Two of these blades make a folding propeller that turns anticlockwise, seen from above, on a heavy cleaning drone; 900 are needed a year, and more as spares. Each swings on an upright 8 mm pin, 32 mm from the rotor's axis, in a slot 11 mm high between two slippery washers of 28 mm. It must fold by hand at least 90 degrees either way past a post of 12 mm radius on the rotor's axis, and stay where it is put. The next rotor's axis is 950 mm away, so no tip may pass 475 mm from its own. A blade lifts 41 N in hover and 100 N at most, at about 3,600 rpm, in rain and spray.

Blades are knocked and replaced often, so at 900 a year and more a mould pays. Glass-filled nylon, PA6-GF30, gives a tough blade in one shot, with the mould parted along the blade's middle surface.

The tip is 428 mm from the pin, or 460 mm from the rotor's axis, which leaves 30 mm to an equal neighbour. The chord is widest, 73 mm, or 69 mm seen from above, at 105 mm from the pin. The twist falls from 20° there to 9° at the tip, as the air meets the faster tip at a flatter angle.

The eye has a radius of 16 mm and clears the post by 4 mm. It is 10.8 mm thick in the 11 mm slot, with a bore of 8.2 mm. A groove in its top takes a rubber ring that rubs on the washer and holds the folded blade.

A solid root would sink and trap voids, so slots about 1.3 mm wide at the mouth, narrowing to 1.1 mm for draft, core it from below and follow the load round the pin. Root stress at full thrust is estimated at 50 MPa and needs a fatigue test.

The model, in CadQuery:

```python
"""Blade CCW: origin on the pin's axis, at half the height of the slot; x runs out to the tip, z up."""

import math
import cadquery as cq

BOTH = (1, -1)
PROP_D = 920
BLADE_PIN = 32
EYE_R = 16
ROOT_T = 11
BLADE_ROWS = [(7, 13, -13, 0, 9.6, 0), (28, 17.5, -19.5, 4, 10.4, 0.1), (50, 20, -28, 13, 8.6, 0), (75, 24, -40, 19, 5.8, -1.5), (105, 25, -44, 20, 4.5, -4.5), (150, 23, -39, 18, 4.2, -6.5),
              (210, 20, -32, 15.5, 4, -8), (280, 17, -25, 13, 3.6, -9.5), (350, 13, -19, 11, 3, -11), (400, 9, -15, 9.5, 2.4, -12), (PROP_D / 2 - BLADE_PIN, 1, -12, 9, 1.8, -12.5)]
ROOT_WALL, SLOT_W, SLOT_LOOPS, SLOT_Y, SLOT_FROM, SLOT_TO = 4.5, 1.35, (12.2, 7.6), 2.6, 10, 85
EYE_PLAY = 0.2
EYE_GROOVE = (5.6, 9.6)
EYE_FLOOR = 3
BLADE_EDGE, ROOT_EDGE, ROOT_TAPER = 1, 6.5, 0.1  # the edges are blunt at the root, and thin out along the blade


def ring(points):
    """A profile of (radius, z), revolved about the z axis."""
    return cq.Workplane("XZ").polyline(points).close().revolve(360, (0, 0), (0, 1))


def blade_lines(row):
    """Back and face of a station's aerofoil, from the leading to the trailing edge."""
    x, lead, trail, twist, thick, rise = row
    back, face, edge = [], [], max(BLADE_EDGE, ROOT_EDGE - ROOT_TAPER * x)
    for t in (0, 0.04, 0.14, 0.3, 0.5, 0.75, 1):
        y = lead + (trail - lead) * t
        half = edge / 2 + (thick - edge) / 2 * 2.6 * math.sqrt(t) * (1 - t)
        z = rise + y * math.tan(math.radians(twist)) + 0.008 * min(twist, 15) * (lead - trail) * t * (1 - t)
        for line, lift in ((back, half), (face, -half)):
            line.append(cq.Vector(x, y, z + lift))
    return back, face


def aerofoil(row):
    back, face = blade_lines(row)
    parameters = list(range(len(back)))
    return cq.Wire.assembleEdges([
        cq.Edge.makeSpline(back, parameters=parameters),
        cq.Edge.makeLine(back[-1], face[-1]),
        cq.Edge.makeSpline(face[::-1], parameters=parameters),
        cq.Edge.makeLine(face[0], back[0]),
    ])


def root_slots():
    slots = cq.Workplane("XY", origin=(0, 0, -SLOT_FROM))
    height, w = SLOT_FROM + 4, SLOT_W / 2
    for r in SLOT_LOOPS:
        outer, inner = r + w, r - w
        slots = (
            slots.moveTo(SLOT_TO, outer)
            .lineTo(0, outer)
            .threePointArc((-outer, 0), (0, -outer))
            .lineTo(SLOT_TO, -outer)
            .lineTo(SLOT_TO, -inner)
            .lineTo(0, -inner)
            .threePointArc((-inner, 0), (0, inner))
            .lineTo(SLOT_TO, inner)
            .close()
            .extrude(height, taper=0.6)
        )
    start = SLOT_LOOPS[1]
    for s in BOTH:
        y = SLOT_Y * s
        slots = (
            slots.moveTo(SLOT_TO, y + w)
            .lineTo(start, y + w)
            .threePointArc((start - w, y), (start, y - w))
            .lineTo(SLOT_TO, y - w)
            .close()
            .extrude(height, taper=0.6)
        )
    return slots


def blade():
    inner, outer = EYE_GROOVE
    eye = ring([(0, -ROOT_T / 2), (EYE_R - 0.2, -ROOT_T / 2), (EYE_R, 0), (EYE_R - 0.2, ROOT_T / 2 - EYE_PLAY), (0, ROOT_T / 2 - EYE_PLAY)])
    groove = ring([(inner, ROOT_T / 2), (outer, ROOT_T / 2), (outer - 0.1, EYE_FLOOR), (inner + 0.1, EYE_FLOOR)])
    part = cq.Workplane(obj=cq.Solid.makeLoft([aerofoil(row) for row in BLADE_ROWS])).union(eye).cut(groove)
    skin = part.translate((0, 0, -ROOT_WALL))
    pin_hole = cq.Workplane("XY").circle(8.2 / 2).extrude(ROOT_T / 2, both=True)
    return part.cut(root_slots().intersect(skin)).cut(pin_hole)


result = blade()
```
